- Dark, recessed cover between the deck and the hood of a mobile robot's base. 40 a year.
- Datum: the base's middle and the ground; x sideways, y to the rear.
- Deck: flat top at z 123, out to x ±264 and y ±338.
- Two lidar domes stand out of the deck at x 245, y −306.5 and at x −245, y 306.5. They are 33 mm across and reach z 135.5.
- Chassis walls: top edges at z 165.8, x 150 to 159.5 on both sides, with M4 threads at x ±154.8, y ±230.
- The hood's lower edge is at z 166, further out; the hood stands on this cover above the walls.
- The battery, x ±140 and y 112 to 302, must lift out through it.
- The leg's mount rises through the middle, within x ±125.
- Drive wheels, x 184 to 234 about y −95, rise to z 173. Spring stops on the walls, x 150 to 180 near y 11, reach z 175 with their screws.

This is a large, shallow tray, 672 × 524 mm and 45 mm high. At 40 a year a simple forming tool pays, and an injection mould of that size does not. It is thermoformed in ABS with a 2.2 mm wall, then routed and drilled.

The sides lean in 2 mm over their height to release from the tool, and the top edge is rounded by 5 mm. In plan the corners have a radius of 82 mm, which keeps them 1.6 mm clear of the lidar domes. The top's underside lies on the chassis walls at z 165.8, so the hood's weight goes straight into metal. Four 4.5 mm holes match the walls' threads.

One opening serves everything that rises through the top. It is 284 mm wide over 612 mm of length, which passes the battery with 2 mm a side. Between y −160 and 160 it widens to 482 mm, 7 mm clear of the wheels, because these come up higher than the cover itself.

The part in FreeCAD (millimetres):

```python
"""Band."""

import math
import FreeCAD as App
import Part
from FreeCAD import Vector

BOND = 0.15  # gap between the lower edge and the deck
BASE_W, BASE_L, FRONT_BOW, SIDE_BOW = 297, 371, 1000, 4500
BAND_Z = 123
BAND_TOP = 168
FORMED = 2.2  # wall of the thermoformed covers
BAND_IN, BAND_CORNER = 35, 82
CLEAR = {2: 2.4, 3: 3.4, 4: 4.5, 5: 5.5, 6: 6.6, 8: 9}  # ISO 273, medium
WALL_T = 9.53
WALL_X = 150
BAND_SCREWS_Y = (-230, 230)


def unit(v):
    return v * (1 / v.Length)


def outline(corners, z):
    """A face at height z through corners (x, y, radius)."""
    points, ends = [Vector(x, y, z) for x, y, _ in corners], []
    for k, (_, _, radius) in enumerate(corners):
        here = points[k]
        back, on = unit(points[k - 1] - here), unit(points[(k + 1) % len(points)] - here)
        half = back.getAngle(on) / 2
        run = radius / math.tan(half)
        middle = here + unit(back + on) * (radius / math.sin(half) - radius)
        ends.append((here + back * run, middle, here + on * run))
    edges = []
    for (start, middle, end), following in zip(ends, ends[1:] + ends[:1]):
        edges.append(Part.Arc(start, middle, end).toShape())
        edges.append(Part.LineSegment(end, following[0]).toShape())
    return Part.Face(Part.Wire(edges))


def both_sides(half):
    """An outline that is symmetric about x = 0, from its right half."""
    return half + [(-x, y, radius) for x, y, radius in reversed(half)]


def along_z(corners, z0, z1):
    """An outline in (x, y), extruded."""
    return outline(corners, z0).extrude(Vector(0, 0, z1 - z0))


def footprint(inset, z, radius):
    """The base's outline, drawn in by inset."""
    front, side = FRONT_BOW - inset, SIDE_BOW - inset
    a, b = Vector(0, BASE_L - FRONT_BOW, 0), Vector(BASE_W - SIDE_BOW, 0, 0)
    apart, way = (b - a).Length, unit(b - a)
    run = (apart ** 2 + (front - radius) ** 2 - (side - radius) ** 2) / (2 * apart)
    centre = a + way * run + Vector(way.y, -way.x, 0) * math.sqrt((front - radius) ** 2 - run ** 2)
    to_front, to_side = unit(centre - a), unit(centre - b)
    p = centre + to_side * radius
    m = centre + unit(to_front + to_side) * radius
    q = centre + to_front * radius
    end, flank = Vector(0, BASE_L - inset, 0), Vector(BASE_W - inset, 0, 0)

    def at(point, sx, sy):
        return Vector(point.x * sx, point.y * sy, z)

    points = [at(flank, 1, 1), *(at(v, 1, 1) for v in (p, m, q)),
              at(end, 1, 1), *(at(v, -1, 1) for v in (q, m, p)),
              at(flank, -1, 1), *(at(v, -1, -1) for v in (p, m, q)),
              at(end, 1, -1), *(at(v, 1, -1) for v in (q, m, p))]
    return Part.Wire([Part.Arc(points[k - 1], points[k], points[k + 1]).toShape() for k in range(0, 16, 2)])


def plan_loft(*levels):
    """A ruled solid through outlines of the base, each (inset, z, corner radius)."""
    return Part.makeLoft([footprint(*level) for level in levels], True, True)


def both(points):
    """Points, each also mirrored in x."""
    return [(side * x, y) for x, y in points for side in (1, -1)]


WALL_MID = WALL_X + WALL_T / 2
BAND_SCREWS = both([(WALL_MID, y) for y in BAND_SCREWS_Y])


def tray(low, high, radius, inset):
    """A drafted tray between two outlines (inset, z, corner), rounded at its closed end; inset gives the room in it."""
    lean = (high[0] - low[0]) / (high[1] - low[1])
    more = inset * math.hypot(1, lean)
    past = 8 if inset else 0
    top = high[1] - inset
    ends = [(low[0] + more - lean * past, low[1] - past), (high[0] + more - lean * inset, top)]
    solid = plan_loft(*[(i, z, low[2] - (i - low[0])) for i, z in ends])
    rim = [e for e in solid.Edges if abs(e.CenterOfMass.z - top) < 0.01]
    return solid.makeFillet(radius - inset, rim)


def band_body(inset=0.0):
    return tray((BAND_IN, BAND_Z + BOND, BAND_CORNER), (BAND_IN + 2, BAND_TOP), 5, inset)


BAND_OPENING = both_sides([(142, -306, 12), (142, -160, 10), (241, -160, 14), (241, 160, 14), (142, 160, 10), (142, 306, 12)])

band = band_body().cut(band_body(FORMED))
band = band.cut(along_z(BAND_OPENING, BAND_TOP - 6, BAND_TOP + 1))
for x, y in BAND_SCREWS:
    band = band.cut(Part.makeCylinder(CLEAR[4] / 2, 50, Vector(x, y, BAND_Z)))

result = band
Part.show(result)
```
